Inside a robot arm, cable bundles have to be held clear of the cast walls at three places, so that they flex where we want. I need one small support that serves all three; 4,500 a year.

The bundles are 14, 12 and 10.4 mm thick, and their centres should lie 25, 24 and 23.2 mm from the wall. Each is bound to the support with an ordinary cable tie, threaded by hand in a tight space. At each place an M4 screw comes through the wall from outside and stands 8 to 9 mm into the room. Allow for 100 N sideways at the bundle's centre. The rooms are dry; nothing sharp may touch the wires.

Taking half the bundle from each height gives 25 - 7, 24 - 6 and 23.2 - 5.2: 18 mm every time. One post 18 mm long therefore does all three jobs, with the cables lying across its end.

I turn it from 12 mm 6061 bar. An M4 thread goes in from the foot, 10.5 mm deep, so a screw standing in by 9 mm never bottoms. Above it a 6 mm cross hole, 12.5 mm up, takes the tie. The thread runs out into this eye, so the tap has a free end, and the screw's tip stays 0.5 mm short of it.

Sideways, 100 N at 25 mm is 2.5 N m. The foot bears out to a radius of 5.6 mm, inside its 0.4 mm chamfer; over that, it asks 450 N of the screw, well within an M4's preload. Tumbling takes the edges off for the wires' sake.

The model, in OpenSCAD:

```openscad
// Tie post.

$fn = 96;

LEAD_IN = 0.4;
POST_D = 12;  // the cables lie across a tie post's end, and their tie goes through its eye
POST_L = 18;
POST_EYE_D = 6;
POST_EYE_Z = 12.5;
POST_TAP_D = 4;
POST_TAP_DEPTH = 10.5;

eps = 0.01;

// A turned piece with its outer corners broken.
module turned(d, l) {
    r = d / 2;
    rotate_extrude()
        polygon([
            [0, 0],
            [r - LEAD_IN, 0],
            [r, LEAD_IN],
            [r, l - LEAD_IN],
            [r - LEAD_IN, l],
            [0, l]
        ]);
}

difference() {
    turned(POST_D, POST_L);

    // eye
    translate([0, 0, POST_EYE_Z])
        rotate([0, 90, 0])
            cylinder(d = POST_EYE_D, h = POST_D + 2 * eps, center = true);

    // tapped hole, up into the eye
    translate([0, 0, -eps])
        cylinder(d = POST_TAP_D, h = POST_TAP_DEPTH + eps);
}
```
